- Four of these hold a thin plastic hood over a treadmill's motor bay, between two steel beams.
- Datum: the beam's inner face, at the height of the hood's lower edge. The beam's top is 7 below that height.
- At the datum height the hood's inner surface is 7.8 in from the beam's face. It leans 3 degrees further in as it rises.
- An M5 screw comes through the hood square to its wall, 13 above the lower edge. The hood's hole is 6.6.
- The hood is taken off for service, so the thread must last.
- Someone leaning on the hood may push one tab inward with 300 N.
- Inside the bay, keep within 40 of the beam's face.
- 400 a year.

The screw's seat must stand above the beam and inside the hood, with a face that leans as the hood does. A folded bracket would need an exact 3 degree bend and a nut. I cut the outline from 12 mm S235 plate instead, so the laser makes the lean, and the thread goes into the plate's edge.

The lower 34 mm of the outline stand against the beam for the weld. Above that the edge steps back to the hood's inner surface and follows it up to 28 over the hood's lower edge. The M5 thread runs square to that edge, right through about 15 mm of steel, and 12 mm of thickness leaves 3.5 either side of it.

Pushed with 300 N, the neck has 25 mm of lever and a section about 17 × 12, which gives some 13 MPa.

The part in FreeCAD (millimetres):

```python
"""Hood tab."""

import math

import FreeCAD as App
import Part
from FreeCAD import Vector

WIDTH = 1050
BEAM_W = 60
BEAM_H = 140
BEAM_LOW = 92
BEAM_TOP = BEAM_LOW + BEAM_H
BEAM_X = (WIDTH - BEAM_W) / 2
INNER = BEAM_X - BEAM_W / 2
PLATE = 12  # the tab's thickness
BOARD_T = 6
BOARD_TOP = BEAM_TOP + BOARD_T
HOOD_Z = BOARD_TOP + 1
HOOD_WALL = 2.8
HOOD_DRAFT = 3
HOOD_HALF = 460
HOOD_SCREW_Z = 252

HOOD_SCREW_X = HOOD_HALF - (HOOD_SCREW_Z - HOOD_Z) * math.tan(math.radians(HOOD_DRAFT))


def holes(d, depth, way, points):
    """Holes that enter at these points, on a face that looks along way."""
    return [Part.makeCylinder(d / 2, depth, p, way * -1) for p in points]


def outline(points):
    """A face through (u, v) or (u, v, corner radius)."""
    corners = [Vector(p[0], 0, p[1]) for p in points]
    bends = []
    for i, p in enumerate(points):
        here = corners[i]
        if len(p) < 3:
            bends.append([here])
            continue
        a = (corners[i - 1] - here).normalize()
        b = (corners[(i + 1) % len(corners)] - here).normalize()
        half = a.getAngle(b) / 2
        start = here + a * (p[2] / math.tan(half))
        middle = here + (a + b).normalize() * (p[2] / math.sin(half) - p[2])
        end = here + b * (p[2] / math.tan(half))
        bends.append([start, middle, end])
    edges = []
    for i, bend in enumerate(bends):
        edges.append(Part.LineSegment(bends[i - 1][-1], bend[0]).toShape())
        if len(bend) == 3:
            edges.append(Part.Arc(*bend).toShape())
    return Part.Face(Part.Wire(edges))


lean = math.tan(math.radians(HOOD_DRAFT))
face = HOOD_HALF - HOOD_WALL / math.cos(math.radians(HOOD_DRAFT)) - INNER
shape = [(0, -46), (0, -12), (face + 12 * lean, -12), (face - 28 * lean, 28, 4), (-24, 28, 4), (-24, -46, 10)]
tab = outline(shape)
tab.translate(Vector(0, -PLATE / 2, 0))
tab = tab.extrude(Vector(0, PLATE, 0))
way = Vector(1, 0, lean).normalize()
tab = tab.cut(holes(5, 30, way, [Vector(HOOD_SCREW_X - INNER, 0, HOOD_SCREW_Z - HOOD_Z)]))

result = tab
Part.show(result)
```
